The saddle of this children's race bike needs a support that slides in the frame for height. Heights are along the seat tube, from its top edge. The tube leans 19° back from vertical.

- Seat tube: 25.4 mm bore, clear to 112 mm below the edge, slit and clamped at the top.
- Saddle: a plastic socket with a 25.2 mm bore, 40 mm deep. At the highest setting its mouth is 23 mm above the edge; it must also go down until it meets the edge.
- A 4 mm spring pin runs sideways through the socket, 10 mm above its mouth, and must lock the support.

Worst load: the rider's 540 N, straight down on the saddle's tail, 105 mm behind the axis and 80 mm above the edge. 3,000 a year, outdoors.

Length follows from the two settings: 40 mm in the socket, 23 mm showing and 87 mm in the frame make 150. At the lowest setting the foot is 110 mm down, just inside the 112 mm bore.

One diameter serves both ends. At 25.3 mm it slides in the frame with 0.1 mm of play and is pressed into the socket with 0.1 mm of grip.

The tail load bends it at the tube's edge by 540 × (105 cos 19° + 80 sin 19°) = 68 N·m. With a 21 mm bore, a wall of 2.15 mm, that is 68,000 / 835 = 81 MPa, well below the yield of aluminium 6061-T6. So it is a plain tube, turned to size and anodised.

The 4 mm pin hole goes through both walls, 30 mm below the top. It runs sideways, where fore-and-aft bending stresses the tube least.

A permanent line runs round the post 63 mm below the top, 87 mm above the foot, lettered as the minimum insertion. At the highest setting it is level with the tube's edge, so a line in full view means that the post is too high. Without it, the post could be raised unnoticed past that setting, until too little is left in the frame. The line is laser-marked after anodising, not cut, because the tail load bends the post most at the edge.

CAD program (FreeCAD, mm):

```python
"""Seat post. z = 0 is its top end, 63 mm above the seat tube's edge at the highest setting.

SOCKET_FLOOR and SADDLE_PIN_AT count from a level 22 mm above the socket's mouth.
The minimum-insertion line, at z = -63, is laser-marked after anodising and has no shape here.
"""

import FreeCAD as App
import Part
from FreeCAD import Vector

SEAT_TUBE_BORE = 25.4
POST_D, POST_BORE, POST_LENGTH = SEAT_TUBE_BORE - 0.1, 21, 150
SOCKET_FLOOR = 18
SADDLE_PIN_D = 4
SADDLE_PIN_AT = -12

post_pin_hole = Part.makeCylinder(
    SADDLE_PIN_D / 2,
    2 * POST_D,
    Vector(0, -POST_D, SADDLE_PIN_AT - SOCKET_FLOOR),
    Vector(0, 1, 0),
)

bottom = Vector(0, 0, -POST_LENGTH)
post = (
    Part.makeCylinder(POST_D / 2, POST_LENGTH, bottom)
    .cut(Part.makeCylinder(POST_BORE / 2, POST_LENGTH, bottom))
    .cut(post_pin_hole)
)

result = post
Part.show(result)
```
